This part carries eight 15 ml tubes at 6,800 rpm in a benchtop centrifuge. Datum: the lower face of its hub, on the axis, z up.

The aluminium hub is 26 mm across and 32 high, with a groove 3 mm wide and 1 deep from z 14 and a knurl above it. A hand nut's neck, 20 mm across and 3 long, must land on its top. The tubes stand in eight sleeves, 45 degrees apart, leaning inward 33 degrees. Each is 21.8 mm across, its round bottom centred at radius 77.4, z -28. It hangs by a 25 mm collar, 70 mm up its axis.

A loaded place pulls 0.035 x 0.055 x 712² = about 1,000 N; sometimes only two opposite places are filled.

Room: a gasket 94.6 mm in radius to pass, a bowl floor at z -50, and a motor cover 47 mm in radius up to z -29. Users lift the part out and steam it at 121 °C. Moulds open straight, with one side core at most. 2,000 a year.

Eight slanted pockets moulded in one piece would need eight slanted cores. So this is a hollow cone that moulds straight round the hub, and the 22 mm holes for the sleeves are cut afterwards.

Polypropylene with 30% glass stands the steriliser. Aluminium would weigh 2.4 times as much in the same shape. The rim's own spin costs about 1,130 x (712 x 0.092)² = 4.8 MPa, of about 80 that the material bears.

The cone's flank is 4.5 mm thick and backs the sleeves. The skirt thins to about 3 mm, because its 92 mm radius must pass the gasket with 2.6 mm a side. Eight ribs between the places, about 3.5 mm thick at the top, keep two opposite tubes from pulling the cone oval. Saddles 16 mm wide bed the sleeves and keep them round.

A 33 mm boss round the hub is the grip for lifting. Its 22 mm opening lets the nut's neck through to the metal. The finished rotor is balanced.

The part in build123d (millimetres):

```python
"""Rotor. The origin is on the axis, 135 mm below the hub's lower face; z points up."""

import math
from build123d import *

PLACES = 8
ANGLE = 33
R_MAX = 86
POCKET_L = 74
POCKET_Z = 107
ROTOR_R, ROTOR_WALL, ROTOR_RIM, ROTOR_RIB, RIB_FOOT = 92, 4.5, 93, 3.6, 100
SLEEVE_D, SLEEVE_SEAT, COLLAR_D, BOTTOM_R = 22, POCKET_L - 4, 25, 8.6
SADDLE_R, SADDLE_W, SADDLE_H = 55, 16, 2  # from this radius outward each sleeve lies in a saddle inside the cone
GRIP_D, GRIP_LIP, GATE_D = 33, 2, 22  # the boss that the rotor is lifted by, and the gate that is bored out of its top
HUB_Z, HUB_D, HUB_H, HUB_BORE = 135, 26, 32, 9
CONE_D = 20
CONE_ANGLE = 25
HUB_GROOVE_Z, HUB_GROOVE_W, HUB_GROOVE_D = 14, 3, 24
LOW, HIGH = (Align.CENTER, Align.CENTER, Align.MIN), (Align.CENTER, Align.CENTER, Align.MAX)


def sin(degrees): return math.sin(math.radians(degrees))


def cos(degrees): return math.cos(math.radians(degrees))


def tan(degrees): return math.tan(math.radians(degrees))


POCKET = Location((R_MAX - BOTTOM_R, 0, POCKET_Z), (0, -ANGLE, 0))  # middle of a pocket's round bottom
POCKETS = [Rot(0, 0, 360 / PLACES * k) * POCKET for k in range(PLACES)]


def turned(points, radius=0, rounded=()):
    """The outline (r, z) revolved about z, with the listed corners rounded."""
    with BuildPart() as body:
        with BuildSketch(Plane.XZ) as outline:
            Polygon(*points, align=None)
            if rounded:
                fillet([outline.vertices().sort_by_distance((*points[k], 0))[0] for k in rounded], radius)
        revolve(axis=Axis.Z)
    return body.part


def make_rotor_hub():
    r, mouth = HUB_D / 2, CONE_D / 2
    with BuildPart() as hub:
        add(turned([(mouth, 0), (r, 0), (r, HUB_H), (HUB_BORE / 2, HUB_H), (HUB_BORE / 2, (mouth - HUB_BORE / 2) / tan(CONE_ANGLE))]))
        with Locations((0, 0, HUB_GROOVE_Z)):  # the plastic keys into this groove and the knurl above it
            add(sleeve(HUB_GROOVE_D, HUB_D, HUB_GROOVE_W), mode=Mode.SUBTRACT)
    return hub.part


def rotor_body(inset):
    """A cone that backs the sleeves from end to end, dished square to their mouths."""
    out, middle = SLEEVE_D / 2 + 0.05 + ROTOR_WALL - inset, HUB_D / 2 + 1
    knee, shoulder = ((POCKET * Pos(out, 0, z)).position for z in (0, SLEEVE_SEAT - inset))
    waist, floor = (POCKET.position.X + out * cos(2), POCKET_Z + out * sin(2)), shoulder.Z - (shoulder.X - middle) * tan(ANGLE)
    with BuildPart() as body:
        with BuildSketch(Plane.XZ):
            with BuildLine():
                Polyline((knee.X, knee.Z), (shoulder.X, shoulder.Z), (middle, floor), (0, floor), (0, ROTOR_RIM), (waist[0] + (waist[1] - ROTOR_RIM) * tan(2), ROTOR_RIM), waist)
                RadiusArc(waist, (knee.X, knee.Z), -out)
            make_face()
        revolve(axis=Axis.Z)
    return body.part


def rotor_moulding():
    top = HUB_Z + HUB_H + GRIP_LIP
    with BuildPart() as ribs:  # between the pockets, so that two tubes alone don't pull it oval
        with BuildSketch(Plane.XY.offset(top + 5)), PolarLocations(0, PLACES // 2, 180 / PLACES, 180):
            Rectangle(200, ROTOR_RIB)
        extrude(amount=RIB_FOOT - top - 5, taper=0.5)
        with Locations((0, 0, RIB_FOOT)):
            Cone(R_MAX - 12, HUB_D / 2, HUB_Z + 5 - RIB_FOOT, align=LOW, mode=Mode.SUBTRACT)
    with BuildPart() as saddles:  # so that the load doesn't press the sleeves oval
        with BuildSketch(Plane.XY.offset(POCKET_Z)), PolarLocations(SADDLE_R, PLACES):
            Rectangle(ROTOR_R - SADDLE_R, SADDLE_W, align=(Align.MIN, Align.CENTER))
        extrude(amount=SLEEVE_SEAT, taper=-0.5)
        add(rotor_body(ROTOR_WALL + SADDLE_H), mode=Mode.SUBTRACT)
        with Locations(POCKETS):
            Cylinder(SLEEVE_D / 2, POCKET_L, align=LOW, mode=Mode.SUBTRACT)
            Sphere(SLEEVE_D / 2, arc_size2=0, align=HIGH, mode=Mode.SUBTRACT)
    with BuildPart() as rotor:
        add(rotor_body(0))
        fillet(rotor.edges().filter_by(GeomType.CIRCLE).sort_by(Axis.Z)[-1], 1.5)
        with Locations((0, 0, ROTOR_RIM)):  # the skirt passes the gasket
            Cone(ROTOR_R, ROTOR_R - 100 * tan(1), 100, align=LOW, mode=Mode.INTERSECT)
        with Locations([at * Pos(0, 0, SLEEVE_SEAT) for at in POCKETS]):  # flat seats for the sleeves' collars
            Cone(COLLAR_D / 2 + 0.2, COLLAR_D / 2 + 1.7, 1.5, rotation=(0, 0, 90), align=LOW, mode=Mode.SUBTRACT)
        add(rotor_body(ROTOR_WALL) - ribs.part - saddles.part, mode=Mode.SUBTRACT)
        add(turned([(0, HUB_Z + 2), (GRIP_D / 2, HUB_Z + 2), (GRIP_D / 2 + 0.3, HUB_Z + HUB_GROOVE_Z), (GRIP_D / 2, top), (0, top)], 1.5, (3,)))
        with Locations((0, 0, HUB_Z)):
            add(make_rotor_hub(), mode=Mode.SUBTRACT)
            Cylinder(GATE_D / 2, HUB_H, align=LOW, mode=Mode.SUBTRACT)
    return rotor.part


def sleeve(bore, outside, length):
    return turned([(bore / 2, 0), (outside / 2, 0), (outside / 2, length), (bore / 2, length)])


with BuildPart() as rotor:
    add(rotor_moulding())
    with Locations([at * Pos(0, 0, SLEEVE_SEAT) for at in POCKETS]):
        Hole(SLEEVE_D / 2, 8)
    with Locations((0, 0, HUB_Z + HUB_H)):
        Cylinder(GATE_D / 2, GRIP_LIP, align=LOW, mode=Mode.SUBTRACT)

result = rotor.part
```
